The storage drawer of a range has a front made as a shallow sheet-metal shell: 750 x 170 mm outside, walls 0.8 mm thick and 42 mm deep, open to the rear. Something must close it from behind and join it to the drawer's pan. From the front's centre and outer face, the shell's side walls have 4.5 mm holes 50 mm above and below centre, 28 mm deep; the pan's tabs have 4.5 mm holes at ±310 mm across, 45 mm below and 21 mm above centre. A recessed pull takes up the first 22 mm of depth, 40 to 72 mm above centre. A hard tug on a full drawer is about 100 N. It's a warm place under an oven, and 100,000 are made yearly.

A flat plate would have nothing to screw to at the shell's sides, so this is a tray that slides into the shell with its flanges forward. It is 0.8 mm galvanised steel, stamped and bent, and needs no coat inside a drawer.

At 748.4 mm wide it fits between the shell's side walls, which the screws draw against it. Its height of 167.4 mm leaves half a millimetre above and below. The side flanges are 24 mm high, because the shell's holes lie 14 mm forward of the liner's rear face and need metal round them. Top and bottom only need stiffening, so 12 mm does, and both stay clear of the pull.

All eight screw places are M4 threads in collars drawn to the inside. The rear face stays flat for the pan's tabs, and no nut has to be held in a closed box. The pull's middle is 35 mm above the upper pair of the pan's screws and 101 mm above the lower pair, so a tug tips the front about the lower pair. At 100 N the upper pair takes 100 x 101 / 66 = 153 N, or 77 N a screw, and the lower pair is pressed home. An M4 thread through 1.9 mm of steel holds that many times over.

The part in CadQuery (millimetres):

```python
"""Drawer liner. Closes the drawer front from behind, and is screwed to it and to the pan. Its flanges point forward.
The origin is at the front's centre, on the liner's rear face, 42 mm behind the front's outer face; z points forward and y up."""

import cadquery as cq

T = 0.8
M4 = 4
COLLAR_H = 1.1


def mirrored(*points):
    return [(s * x, y) for x, y in points for s in (-1, 1)]


DOOR_W = 750
DOOR_T = 45
FRONT_BOTTOM = 42
FRONT_TOP = 212
FRONT_D = DOOR_T - 3
FRONT_H, FRONT_Z, FRONT_SCREW_OFF, FRONT_SCREWS = FRONT_TOP - FRONT_BOTTOM, (FRONT_TOP + FRONT_BOTTOM) / 2, 28, (-50, 50)
PAN_SCREWS = mirrored((310, 82), (310, 148))


def shifted(points, x, y):
    return [(u + x, v + y) for u, v in points]


def channel(w, length, h, t):
    """A bent sheet along y, with a flange of height h up each side. Inner radii are one thickness."""
    centered = (True, True, False)
    outer = cq.Workplane("XY").box(w, length, h, centered=centered).edges("|Y and <Z").fillet(2 * t)
    inner = (
        cq.Workplane("XY", origin=(0, 0, t))
        .box(w - 2 * t, length, h - t, centered=centered)
        .edges("|Y and <Z")
        .fillet(t)
    )
    return outer.cut(inner)


def tray(w, d, t, sides, ends):
    """A panel on z = 0 with flanges of these heights turned up, and relieved corners."""
    relief = 2 * t + 1
    lengthwise = channel(d, w - 2 * relief, ends, t).rotate((0, 0, 0), (0, 0, 1), 90)
    return channel(w, d - 2 * relief, sides, t).union(lengthwise)


w = DOOR_W - 2 * T
p = tray(w, FRONT_H - 2 * T - 1, T, 24, 12)

# Tapped M4 holes, with collars drawn out of the sheet's face
pan_points = shifted(PAN_SCREWS, 0, -FRONT_Z)
p = p.union(cq.Workplane("XY", origin=(0, 0, T)).pushPoints(pan_points).circle((M4 + T) / 2).extrude(COLLAR_H))
p = p.cut(cq.Workplane("XY").pushPoints(pan_points).circle(M4 / 2).extrude(DOOR_T, both=True))

side_points = [(y, FRONT_D - FRONT_SCREW_OFF) for y in FRONT_SCREWS]
for s in (-1, 1):
    p = p.union(
        cq.Workplane("YZ", origin=(s * (w / 2 - T), 0, 0))
        .pushPoints(side_points)
        .circle((M4 + T) / 2)
        .extrude(-s * COLLAR_H)
    )
p = p.cut(cq.Workplane("YZ").pushPoints(side_points).circle(M4 / 2).extrude(DOOR_W, both=True))

result = p
```
